- Core of the emergency lever on a prosthetic gripper: a push on it turns a cam shaft and frees the jaws without power. A plastic grip will be bonded over it.
- Datum: centre of the gripper's round top. The cam shaft stands 31 mm from it, at -46°.
- Shaft end: 4.96 mm across, with two flats 3.5 apart and 2.5 high. With the lever at rest, the flats run fore and aft, parallel to the 0° line.
- At rest the lever must lie round a raised guard ring of 24 mm radius, whose centre is 1 mm forward of the datum. The grip needs 1.5 mm on each side of the core.
- It swings 150° outward.
- Turning the cam under full grip takes 0.4 N m, from a push of no more than 15 N.
- Quantity: 10 a year.

The push limit sets the length: 0.4 N m at 15 N needs at least 27 mm. An arc of 31 mm radius from the shaft round to +42° follows the guard ring and puts the tip 2 × 31 × sin 44° = 43 mm from the shaft, so about 9 N is enough.

The core is 8 wide. Its inner edge, at 27 mm radius, leaves 2 mm to the ring at the nearest place, enough for the grip's wall.

Plastic would soon round out on such small flats. I cut the arm by laser from 2.5 mm stainless 420, the height of the flats, and harden it to 48 HRC. The hole has 0.1 to 0.14 mm more than the shaft, for adhesive. In the arm itself bending is slight: 400 N mm on 2.5 × 8² / 6 = 27 mm³ gives 15 MPa. Tumbling takes off the burr.

The model, in FreeCAD:

```python
"""Release arm. The lever's steel core."""

import math
import FreeCAD as App
import Part
from FreeCAD import Vector

GLUE = 0.1  # on the diameter of a glued hole
RELEASE_R = 31
RELEASE_FROM = -46
RELEASE_TO = 42
RELEASE_JOURNAL_D = 5
RELEASE_FLATS = 3.5
RELEASE_ARM = (8, 2.5)


def polar(r, angle):
    return Vector(r * math.cos(math.radians(angle)), r * math.sin(math.radians(angle)), 0)


def arc_slot(r, first, last, width):
    """A round-ended slot on a circle of radius r, between two angles."""
    half, mid = width / 2, (first + last) / 2
    arcs = [Part.Arc(polar(r + half, first), polar(r + half, mid), polar(r + half, last)),
            Part.Arc(polar(r + half, last), polar(r, last) + polar(half, last + 90), polar(r - half, last)),
            Part.Arc(polar(r - half, last), polar(r - half, mid), polar(r - half, first)),
            Part.Arc(polar(r - half, first), polar(r, first) + polar(half, first - 90), polar(r + half, first))]
    return Part.Face(Part.Wire([a.toShape() for a in arcs]))


def flatted_disc(d, flats, centre):
    """A disc with two flats parallel to x."""
    r, y = d / 2, flats / 2
    x = math.sqrt(r ** 2 - y ** 2)
    a, b = centre + Vector(x, -y, 0), centre + Vector(x, y, 0)
    c, e = centre + Vector(-x, y, 0), centre + Vector(-x, -y, 0)
    sides = [Part.Arc(a, centre + Vector(r, 0, 0), b),
             Part.LineSegment(b, c),
             Part.Arc(c, centre + Vector(-r, 0, 0), e),
             Part.LineSegment(e, a)]
    return Part.Face(Part.Wire([s.toShape() for s in sides]))


RELEASE_PIVOT = polar(RELEASE_R, RELEASE_FROM)

thickness = Vector(0, 0, RELEASE_ARM[1])
arm = arc_slot(RELEASE_R, RELEASE_FROM, RELEASE_TO, RELEASE_ARM[0]).extrude(thickness)
arm = arm.cut(flatted_disc(RELEASE_JOURNAL_D + GLUE, RELEASE_FLATS + GLUE, RELEASE_PIVOT).extrude(thickness))

result = arm
Part.show(result)
```
